In a robot finger's knuckle, a toothed belt must turn a bevel gear through a wheel beside it. Positions run outward along the knuckle's axis from its centre.

- Belt: AT3, 3 mm pitch, 4 mm wide, driven 1:1 by a flanged 20-tooth pulley whose rim spans 6.4 to 10.9. Peak torque is 1.49 N m, a pull of 156 N.
- Gear: its flat back is at 8.0, 12 mm across. From there it widens at 45° toward the centre. Two dogs on its back are 7.2 mm wide and 1.05 mm high. Their inner flats lie 4.0 mm either side of the axis, and they reach to a radius of 5.9.
- The gear's bush ends in a 5.97 mm collar, from 8.0 to 9.09.
- A ring potentiometer, 14.67 mm across, sits from 9.05 to 10.13 and is centred by this wheel.
- A fixed boss, 13.6 mm across and 0.4 mm off centre, reaches in to 10.13, and its middle, 10.8 mm across, to 9.83.
- 200 a year.

The wheel has to share its width with the gear, so I let the gear sit inside it. A 1:1 drive means 20 teeth and 18.70 mm outside. A 45° cone in the inner face takes the gear up to its back at 8.0, with 0.25 mm of clearance along the radius, or 0.18 mm square to the cone. The outer face has a recess 14.7 mm across that centres the potentiometer and clears the offset boss by 0.15 mm. Between the two stands a web 1.05 mm thick.

The gear's dogs enter two slots in that web. Their inner flats carry the torque, and the rounded slot ends lie beyond the dogs, so the cutter's radius doesn't matter. A 6 mm bore centres the wheel on the bush's collar, and the joint is bonded.

Under the belt's grooves only 0.5 mm is left at the cone's mouth, so I use 7075. Pulley stock already has the teeth. It is bored from both sides on the lathe, and only the slots are milled. The driving pulley's flanges guide the belt.

CAD program (build123d, mm):

```python
"""Belt hub. A driven mitre gear lies in its cone, with its dogs in the two slots; the potentiometer lies in its recess."""

import math
from collections import namedtuple
from build123d import *

Belt = namedtuple("Belt", "pitch depth flank floor cord back")
TN10, AT3 = Belt(1, 0.45, 35, 0.12, 0.11, 0.35), Belt(3, 1, 25, 1.55, 0.2, 0.8)
Teeth = namedtuple("Teeth", "count belt outside")
MOTOR_TEETH, INPUT_TEETH, BASE_TEETH, KNUCKLE_TEETH = (Teeth(count, belt, round(count * belt.pitch / math.pi - 2 * belt.cord, 2))
                                                       for count, belt in ((20, TN10), (42, TN10), (53, TN10), (20, AT3)))
KNUCKLE_RIM = (6.4, 10.9)
MITRE_MODULE = 1
MITRE_COUNT = 14
MITRE_BACK = 8
MITRE_PITCH_D = MITRE_MODULE * MITRE_COUNT
DOG_HALF = 3.6
HUB_BORE = 6
HUB_WEB = 9.05
HUB_RECESS_R = 7.35
HUB_CONE_GAP = 0.25
YOKE_HALF = 4
Z = Vector(0, 0, 1)


def disc(r, *centres):
    with BuildSketch() as sketch:
        with Locations(*(centres or [(0, 0)])):
            Circle(r)
    return sketch.sketch


def outline(*corners):
    """A polygon; a corner's third number is its radius."""
    with BuildSketch() as sketch:
        points = [tuple(c[:2]) for c in corners]
        clockwise = sum((b[0] - a[0]) * (b[1] + a[1]) for a, b in zip(points, points[1:] + points[:1])) > 0
        Polygon(*points[::-1 if clockwise else 1], align=None)
        for u, v, r in (c for c in corners if len(c) == 3 and c[2]):
            fillet(sketch.vertices().sort_by_distance((u, v, 0))[0], r)
    return sketch.sketch


def panel(u0, v0, u1, v1, r=0):
    return outline((u0, v0, r), (u1, v0, r), (u1, v1, r), (u0, v1, r))


def along_z(sketch, z0, z1, mode=Mode.ADD):
    return extrude(Plane.XY.offset(z0) * sketch, z1 - z0, Z, mode=mode)


def turned(corners, mode=Mode.ADD):
    """Revolves a section of (radius, z)."""
    return revolve(Plane.XZ * outline(*corners), Axis.Z, mode=mode)


def toothed(teeth):
    """A pulley's outline, with its belt's own grooves, as pulley stock has them."""
    belt, tip = teeth.belt, teeth.outside / 2
    mouth = belt.floor / 2 + belt.depth * math.tan(math.radians(belt.flank))
    groove = outline((tip - belt.depth, -belt.floor / 2), (tip, -mouth), (tip + 1, 0), (tip, mouth), (tip - belt.depth, belt.floor / 2))
    with BuildSketch() as sketch:
        Circle(tip)
        with PolarLocations(0, teeth.count):
            add(groove, mode=Mode.SUBTRACT)
    return sketch.sketch


CUT = Mode.SUBTRACT
HUB_CONE = [(MITRE_PITCH_D + HUB_CONE_GAP - z, z) for z in (KNUCKLE_RIM[0], MITRE_BACK)]

with BuildPart() as hub:
    along_z(toothed(KNUCKLE_TEETH), *KNUCKLE_RIM)
    along_z(disc(HUB_RECESS_R), HUB_WEB, KNUCKLE_RIM[1], CUT)
    turned([(0, KNUCKLE_RIM[0]), *HUB_CONE, (0, MITRE_BACK)], CUT)
    for s in (1, -1):
        along_z(panel(-DOG_HALF - 0.9, s * YOKE_HALF, DOG_HALF + 0.9, s * (MITRE_PITCH_D - MITRE_BACK), 0.9), *KNUCKLE_RIM, CUT)
    along_z(disc(HUB_BORE / 2), *KNUCKLE_RIM, CUT)

result = hub.part
```
